A cold plate's return hose leaves straight upward, and this fitting joins the two. We need 1,500 a year.

Datum is the plate's top face, on the port's axis. The port is a flat-floored socket in copper, 12 mm across and 2.5 mm deep, with a 7.5 mm bore going on below. The joint must be permanent and tight. Above, it takes PTFE hose of 9.5 mm bore and 12.7 mm outside, held by a knurled M15 x 1 nut, class 6H, with a 13.9 mm bore that first has to slide over the hose where it is stretched on the fitting. The nut is hand-tightened to 4 Nm at most.

Someone may push or pull the tip with 150 N in any direction. Coolant is water-glycol, proof tested at 10.5 bar. The outside gets 8 µm of nickel after joining. Keep the tip below 40 mm.

Brazing gives the permanent joint, and copper suits both the socket and the furnace, where brass would lose zinc. The fitting is turned, drilled and threaded from round bar.

An 11.9 mm spigot, 2.5 mm long, stands on the socket's floor with 0.05 mm a side for filler. Above it come a 14 mm seat and a 17 mm collar.

Two barbs, 10.4 mm across, stretch the hose by 9%. Its outside grows to √(10.4² + 12.7² − 9.5²) = 13.4 mm, so the nut passes. A cone leads the hose on, and the thread's end face stops it. The thread is 6.5 mm long, cut undersize for the nickel, with a 12 mm relief behind it for the tool.

The weakest section is the 9.6 mm neck, 12 mm below the tip: 150 × 12 / 54.5 = 33 MPa, against 60 MPa for copper softened by brazing. The tip ends 23.5 mm above the plate.

The part in FreeCAD (millimetres):

```python
"""Straight fitting."""

from math import radians, tan
import FreeCAD as App
import Part
from FreeCAD import Vector

EDGE, FINE_EDGE = 0.3, 0.2  # broken edges
BRAZE_GAP = 0.05  # a side, in every brazed seat
BORE = 7.5  # coolant passage
SOCKET_D = 12  # each spigot stands on the flat floor of its socket, which holds the filler
SPIGOT_D = SOCKET_D - 2 * BRAZE_GAP
PORT_DEPTH = 2.5
THREAD_D, THREAD_PITCH = 15, 1  # ISO metric fine M15 x 1, the smallest size whose nut passes over the hose on the barbs
RELIEF_D, RELIEF_L, SHOULDER = 12, 2.5, 9
BLEND_R = 0.5  # at the foot of the relief and of the barbs
THREAD_CHAMFER = 0.7
THREAD_ANGLE, THREAD_DEPTH, THREAD_ROOT, THREAD_TURNS = 60, 0.61, 0.2, 8  # class 6g, with room for the nickel
THREAD_FROM = RELIEF_L - THREAD_PITCH  # the groove runs out over the relief
BARB_D, NECK_D, TIP_D = 10.4, 9.6, 8.8  # for PTFE hose 3/8 x 1/2 inch (9.5 x 12.7)
REAR_BARB, REAR_LAND = 11, 1.5
FRONT_BARB, FRONT_LAND, TIP = 15, 2.5, 21
VALLEY_L = 0.8  # a flat for the grooving blade between the barbs
SEAT_D, SEAT_H = 14, 0.5  # under the collar
COLLAR_D, COLLAR_T = 17, 2
COLLAR_TOP = SEAT_H + COLLAR_T


def spigot(length):
    """From the bore round the end of the spigot to its shoulder at height 0, as (radius, height)."""
    r = SPIGOT_D / 2
    return [(BORE / 2, -length), (r - FINE_EDGE, -length), (r, FINE_EDGE - length), (r, 0)]


def hose_end(foot):
    """Relief, nut thread, shoulder and two barbs, as (radius, height) upward from foot."""
    start_d = THREAD_D - 2 * THREAD_CHAMFER
    outline = [
        (RELIEF_D, 0), (RELIEF_D, RELIEF_L), (start_d, RELIEF_L),
        (THREAD_D, RELIEF_L + THREAD_CHAMFER), (THREAD_D, SHOULDER - THREAD_CHAMFER), (start_d, SHOULDER),
        (NECK_D, SHOULDER), (NECK_D, REAR_BARB),
        (BARB_D, REAR_BARB), (BARB_D, REAR_BARB + REAR_LAND), (NECK_D, FRONT_BARB - VALLEY_L), (NECK_D, FRONT_BARB),
        (BARB_D, FRONT_BARB), (BARB_D, FRONT_BARB + FRONT_LAND),
        (TIP_D, TIP - FINE_EDGE), (TIP_D - 2 * FINE_EDGE, TIP), (BORE, TIP),
    ]
    return [(d / 2, foot + z) for d, z in outline]


def thread_groove():
    """One right-hand turn of the nut thread's groove, from z = 0."""
    root, over = THREAD_D / 2 - THREAD_DEPTH, THREAD_D / 2 + 0.05
    half = THREAD_ROOT / 2 + (over - root) * tan(radians(THREAD_ANGLE / 2))
    helix = Part.makeHelix(THREAD_PITCH, THREAD_PITCH, root)
    points = [(root, -THREAD_ROOT / 2), (over, -half), (over, half), (root, THREAD_ROOT / 2)]
    profile = Part.makePolygon([Vector(r, 0, z) for r, z in [*points, points[0]]])
    return Part.Wire(helix).makePipeShell([profile], True, True)


def hose_fitting(depth, collar, foot):
    groove = thread_groove()
    outline = [*spigot(depth), *collar, *hose_end(foot)]
    half = Part.Face(Part.makePolygon([Vector(r, 0, z) for r, z in [*outline, outline[0]]]))
    fitting = half.revolve(Vector(0, 0, 0), Vector(0, 0, 1), 360)
    corners = [(RELIEF_D / 2, foot), (NECK_D / 2, foot + SHOULDER)]
    edges = [
        e for e in fitting.Edges
        if isinstance(e.Curve, Part.Circle)
        and any(abs(e.Curve.Radius - r) < 1e-5 and abs(e.Curve.Center.z - z) < 1e-5 for r, z in corners)
    ]
    fitting = fitting.makeFillet(BLEND_R, edges)
    for turn in range(THREAD_TURNS):
        fitting = fitting.cut(groove.translated(Vector(0, 0, foot + THREAD_FROM + turn * THREAD_PITCH)))
    return fitting


collar = [(SEAT_D / 2, 0), (SEAT_D / 2, SEAT_H), (COLLAR_D / 2 - EDGE, SEAT_H), (COLLAR_D / 2, SEAT_H + EDGE),
          (COLLAR_D / 2, COLLAR_TOP - EDGE), (COLLAR_D / 2 - EDGE, COLLAR_TOP)]

result = hose_fitting(PORT_DEPTH, collar, COLLAR_TOP)
Part.show(result)
```
